Sound absorber for one half of a generator set's middle roof, 300 sets a year. It hangs from the underside of a flat steel sheet, above a running diesel.

Seen from below, with the set's centre as datum, the clear field runs from -1,509 to +1,420 mm lengthwise. Across, it runs from 70 mm, where a stiffening rib's flange ends, to 669 mm, where the corner posts' cap plates begin. There are no screws or openings inside that field.

A lagged exhaust pipe passes below, its top 162 mm under the sheet. The piece carries only its own weight, but it must not come loose in the fan's air stream. Engine noise should meet as much absorber as the field allows.

The field is a plain rectangle, so the lining is one too: a foam slab cut on a band knife, with no tool and no routing. Foam is light enough to hang from glue alone, over the whole upper face.

The slab is 2,910 x 596 mm. It lies from 72 to 668 mm across, which leaves 2 mm at the rib and about 1 mm at the cap plates. At the ends it leaves 9 and 10 mm. It covers about 99% of the field.

It is 25 mm thick, so its face stays 137 mm above the exhaust lagging. That thickness works mainly on the higher frequencies. A six-cylinder engine's firing note at 1,500 rpm is 75 Hz, and this lining will hardly touch it.

The model, in FreeCAD:

```python
"""Roof lining.

The origin is the middle of the upper, glued face, with z up.
From the set's centre it lies at -45 mm lengthwise and 370 mm across.
"""

import FreeCAD as App
import Part
from FreeCAD import Vector

FOAM = 25
xs, ys, zs = (-1455, 1455), (-298, 298), (-FOAM, 0)

result = Part.makeBox(xs[1] - xs[0], ys[1] - ys[0], zs[1] - zs[0], Vector(xs[0], ys[0], zs[0]))
Part.show(result)
```
